Control panel, closing the back of a robot's equipment box; it comes off weekly for cleaning. Datum: bottom middle, x to the left seen from outside, z up.

It screws to M4 nuts at x ±105, z 48, 102 and 260, under a plate at z 280. Behind it sit a touch screen (view 156 × 88, centred at z 203, M3 at x ±82.5, z 163 and 243) and a 40 mm speaker at (25, 80). Through it go four 19 mm devices at (−42, 128), (0, 128), (42, 128) and (−21, 80), and two 15.85 mm sensors, glued in, at (±76, 96). Rubber switch edges, 15 mm wide, lie across it at z 7.5 and 272.5, with leads at x −48; a bump averages 30 N.

A duct 29 × 52 blows 3.4 litres of air a second at (−77, 53). Air enters through a 114 × 42 filter centred at (30, 30). Disinfectant splashes. 100 a year.

Everything mounts from one face or the other, so the panel stays a flat sheet, 236 × 279.5 mm, and needs no bends. It is laser cut from 2 mm 5052-H32, tumbled because hands handle it every week, and powder coated against splashes. Its top edge ends 0.5 mm under the plate: a sheet of the full 280 mm would leave no gap for powder and tolerances, and could jam there when it is put back.

Six 4.5 mm holes match the nuts. The screen's window is cut to its view of 156 × 88, so the glass sits nearly flush. The 19 mm devices get 19.2 mm holes, and the speaker sounds through seven holes of 3.5 mm. The two sensor holes are cut at 16.3 mm. Some 0.07 mm of powder on the wall narrows them to about 16.16 mm, which leaves 0.15 mm all round for glue; holes of 16 mm would end at about 15.85 mm, the size of the sensors, with no room for it.

Vents are slots of 30 × 4 mm, too narrow for a finger. Eight in front of the duct give 930 mm², so 3.4 litres a second leave at 3.6 m/s. Twelve over the filter give 1,400 mm² for the intake. The two groups lie on opposite sides, so that warm air is not drawn straight back in.

The switch edges are stuck on along top and bottom, with a 6 mm hole for each lead. The upper one reaches 0.5 mm past the sheet, and covers the gap under the plate.

CAD program (build123d, mm):

```python
"""Box back."""

import functools
import math
from build123d import *

CLEAR = {3: 3.4, 4: 4.5, 5: 5.5, 6: 6.6, 8: 9}  # ISO 273, medium
BOX_EDGE, EDGE_LEAD_X, LEAD_WAY = (15, 25), -48, 6  # width, height; where their leads pass the panel
SONAR_HOLE = 16.3  # for sensors of 15.85, with powder on the wall and glue
FOG_BOARD_AT = (295, 447)
SINK = (130, 40, 40)
SINK_AT = (10, -2)
MOUTH_X = -77
BOX_HALF = 118
BOX_Z = (372, 660)
BOX_T = 2
MAST_PLATE_T = 8
TOP_GAP = 0.5  # under the mast plate, for powder and tolerances
BOX_SCREW_X = 105
REAR_SONARS = [(-76, 468), (76, 468)]
BOX_BACK_SCREWS = (420, 474, 632)
SCREEN_Z = 575
SCREEN_VIEW = (156, 88)
SCREEN_HOLES = [(x, z) for x in (-82.5, 82.5) for z in (-40, 40)]
RESET_AT, SWITCH_AT, CHARGE_AT, RELEASE_AT, PANEL_HOLE = (42, 500), (0, 500), (-42, 500), (-21, 452), 19.2
SPEAKER_AT = (25, 452)
VENT, VENT_ROWS, VENT_COLUMNS = (30, 4), (390, 398, 406, 414), (-5, 30, 65)
EXHAUST_Z = FOG_BOARD_AT[1] + SINK_AT[1] - SINK[1] / 2
EXHAUST = [(MOUTH_X, EXHAUST_Z + 6.5 * (k - 3.5)) for k in range(8)]  # in front of the duct
UP = (0, 0, 1)
RIGHT = (1, 0, 0)
REAR = (0, 1, 0)
CUT, ADD = Mode.SUBTRACT, Mode.ADD


def sin(degrees):
    return math.sin(math.radians(degrees))


def cos(degrees):
    return math.cos(math.radians(degrees))


def polar(radius, angle, centre=(0, 0)):
    return (centre[0] + radius * cos(angle), centre[1] + radius * sin(angle))


def circle_of(radius, count, first=0, centre=(0, 0)):
    return [polar(radius, first + 360 * k / count, centre) for k in range(count)]


def shifted(points, centre):
    return [(x + centre[0], y + centre[1]) for x, y in points]


def both(half):
    return (-half, half)


def push(sketch, span, axis="z", mode=ADD):
    """Extrudes a sketch over a span of an axis. The sketch's x and y are the other two axes, in the order x, y, z."""
    plane, way = {"x": (Plane.YZ, RIGHT), "y": (Plane.XZ, REAR), "z": (Plane.XY, UP)}[axis]
    extrude(Pos(Vector(way) * span[0]) * (plane * sketch), span[1] - span[0], dir=way, mode=mode)


def block(u, v, span, radius=0, axis="z", mode=ADD):
    with BuildSketch() as outline, Locations((sum(u) / 2, sum(v) / 2)):
        size = (abs(u[1] - u[0]), abs(v[1] - v[0]))
        RectangleRounded(*size, radius) if radius else Rectangle(*size)
    push(outline.sketch, span, axis, mode)


def rods(d, points, span, axis="z", mode=ADD):
    with BuildSketch() as circles, Locations(*points):
        Circle(d / 2)
    push(circles.sketch, span, axis, mode)


def holes(d, points, span, axis="z"):
    rods(d, points, span, axis, CUT)


def slots(size, points, span, axis="z", mode=CUT):
    with BuildSketch() as outline, Locations(*points):
        SlotOverall(*size)
    push(outline.sketch, span, axis, mode)


BOX_IN = (BOX_Z[0] + BOX_T, BOX_Z[1] - MAST_PLATE_T)  # heights between floor and mast plate


def box_screws(rows):
    return [(x, v) for x in both(BOX_SCREW_X) for v in rows]


EDGE_ROWS = (BOX_Z[0] + BOX_EDGE[0] / 2, BOX_IN[1] - BOX_EDGE[0] / 2)


@functools.cache
def make_box_back():
    """The control panel; y = 0 is its outer face, and z counts from the floor under the robot, 372 below the panel's bottom edge"""
    span = (-BOX_T, 0)
    with BuildPart() as part:
        block(both(BOX_HALF), (BOX_Z[0], BOX_IN[1] - TOP_GAP), span, 2, "y")
        block(both(SCREEN_VIEW[0] / 2), [SCREEN_Z + z for z in both(SCREEN_VIEW[1] / 2)], span, 2, "y", CUT)
        holes(CLEAR[4], box_screws(BOX_BACK_SCREWS), span, "y")
        holes(CLEAR[3], shifted(SCREEN_HOLES, (0, SCREEN_Z)), span, "y")
        holes(SONAR_HOLE, REAR_SONARS, span, "y")
        holes(PANEL_HOLE, [RESET_AT, SWITCH_AT, CHARGE_AT, RELEASE_AT], span, "y")
        holes(LEAD_WAY, [(EDGE_LEAD_X, z) for z in EDGE_ROWS], span, "y")
        holes(3.5, [SPEAKER_AT] + circle_of(10, 6, 0, SPEAKER_AT), span, "y")
        slots(VENT, [(x, z) for x in VENT_COLUMNS for z in VENT_ROWS] + EXHAUST, span, "y")
    return part.part


result = make_box_back()
```
